This plate is the foot of an animatronic neck and joins its post and two swivelling drives to a flat torso plate. Datum: midway between the side screws, in the underside; y points to the rear.

- Torso plate: three M6 screws from below at (±64, 0) and (0, −55), reaching 7.5 mm into the part. The plate has no other holes, so nothing may project below.
- Post: 12.7 mm diameter at (0, 12), with a round-ended tenon 10.94 × 7.94 × 3 mm, long side along x, and an M5 × 16 countersunk screw from below. It brings 1.4 N·m of twist and 4.4 N·m of bending.
- Swivels at (±23.5, −14.5): two bearings each, 12.7 mm outside, with outward flanges 13.9 × 0.58 mm. Their inner rings, 3.97 mm wide and 0.4 mm proud of each side, must touch. A screw head 9 × 1.2 mm lies below. Each bearing takes 110 N.
- Dry indoor use; low mass; 100 a year.

The swivels set the thickness. From the upper flange's seat to the bottom of the screw head is 8.2 mm, so an 8.5 mm plate leaves 0.3 mm above the torso plate. The lower bearing lies in a counterbore 14.3 mm wide and 2.65 mm deep. That leaves 5.85 mm between the flange seats where the bearings measure 5.99 mm, so the inner rings meet first.

The outline follows the load points: arms to the three screws, a half disc of 39 mm radius around the swivels and a lobe of 12 mm radius behind for the post. At 100 a year it is milled from 6061-T6 plate. A T-shaped pocket 11 mm wide and 6.5 mm deep takes out about 30 g and leaves a 2 mm floor. It stops 3 mm short of the front thread.

The post's seat is an 11 × 8 mm slot, 3.3 mm deep, so the post bears on the top face and not on its tenon.

The part in CadQuery (millimetres):

```python
"""Base."""

import math

import cadquery as cq

EDGE = 0.3  # broken edges and small lead-ins
CLEAR = {2.5: 2.7, 3: 3.4, 4: 4.5, 5: 5.5}  # clearance holes
SUNK = 2.24  # ISO 10642 head, in thread diameters
BASE_T = 8.5
BASE_SPAN, SIDE_ARM_W, SIDE_FOOT = 150, 22.5, 64
FRONT_ARM_W, FRONT_FOOT = 28.5, 55
DISC_R, LOBE_R = 39, 12
BASE_BLEND = 3.5  # inside corners, a little over the cutter's radius
POCKET_W, POCKET_SPAN, POCKET_FRONT, POCKET_DEPTH, POCKET_BLEND = 11, 111, 49, 6.5, 7
FEET = [(-SIDE_FOOT, 0), (SIDE_FOOT, 0), (0, -FRONT_FOOT)]
FOOT_M = 6
POST_Y = 12
TENON_L = 11
TENON_W = 8
TENON_H = 3
SEAT_DEPTH = TENON_H + 0.3
POST_M = 5
SWIVEL_X, SWIVEL_Y = 23.5, -14.5
BEARING_D = 12.7
SPOT_D = 14.3
SPOT_DEPTH = 2.65


def near(body, *points):
    """The upright edges of a body that lie nearest to the given points."""
    uprights = body.edges("|Z")
    return body.newObject(
        [uprights.edges(cq.selectors.NearestToPointSelector((x, y, 0))).val() for x, y in points]
    )


def both(x, y):
    return [(-x, y), (x, y)]


def from_below(z):
    """A workplane at height z that faces down, with y kept."""
    return cq.Workplane(cq.Plane(origin=(0, 0, z), xDir=(-1, 0, 0), normal=(0, 0, -1)))


def base_blank():
    side, front = SIDE_ARM_W / 2, FRONT_ARM_W / 2
    end = BASE_SPAN / 2 - side
    diagonal = math.sqrt(0.5)
    blank = (
        cq.Workplane("XY")
        .moveTo(0, POST_Y + LOBE_R)
        .threePointArc((LOBE_R, POST_Y), (math.sqrt(LOBE_R**2 - (POST_Y - side) ** 2), side))
        .lineTo(end, side)
        .threePointArc((BASE_SPAN / 2, 0), (end, -side))
        .lineTo(math.sqrt(DISC_R**2 - side**2), -side)
        .threePointArc(
            (DISC_R * diagonal, -DISC_R * diagonal),
            (front, -math.sqrt(DISC_R**2 - front**2)),
        )
        .lineTo(front, -FRONT_FOOT)
        .threePointArc(
            (front * diagonal, -FRONT_FOOT - front * diagonal),
            (0, -FRONT_FOOT - front),
        )
        .mirrorY()
        .extrude(BASE_T)
    )
    corners = both(DISC_R, -side) + both(front, -DISC_R) + both(LOBE_R, side)
    return near(blank, *corners).fillet(BASE_BLEND)


def base_pocket():
    r = POCKET_W / 2
    end = POCKET_SPAN / 2 - r
    front = POCKET_FRONT - r
    diagonal = math.sqrt(0.5)
    pocket = (
        cq.Workplane("XY", origin=(0, 0, BASE_T))
        .moveTo(0, r)
        .lineTo(end, r)
        .threePointArc((POCKET_SPAN / 2, 0), (end, -r))
        .lineTo(r, -r)
        .lineTo(r, -front)
        .threePointArc((r * diagonal, -front - r * diagonal), (0, -POCKET_FRONT))
        .mirrorY()
        .extrude(-POCKET_DEPTH)
    )
    return near(pocket, *both(r, -r)).fillet(POCKET_BLEND)


top = cq.Workplane("XY", origin=(0, 0, BASE_T))
swivels = both(SWIVEL_X, SWIVEL_Y)

base = base_blank().faces("|Z").edges().chamfer(EDGE)
base = base.cut(base_pocket())
base = (
    base.copyWorkplane(top)
    .pushPoints([(0, POST_Y)])
    .slot2D(TENON_L, TENON_W)
    .cutBlind(-SEAT_DEPTH)
)
base = base.copyWorkplane(top).pushPoints(FEET).hole(FOOT_M)
base = (
    base.copyWorkplane(from_below(0))
    .pushPoints(swivels)
    .circle(SPOT_D / 2)
    .cutBlind(-SPOT_DEPTH)
)
for plane in (top, from_below(SPOT_DEPTH)):
    base = (
        base.copyWorkplane(plane)
        .pushPoints(swivels)
        .cskHole(BEARING_D, BEARING_D + 2 * EDGE, 90)
    )
base = (
    base.copyWorkplane(from_below(0))
    .pushPoints([(0, POST_Y)])
    .cskHole(CLEAR[POST_M], SUNK * POST_M, 90)
)

result = base
```
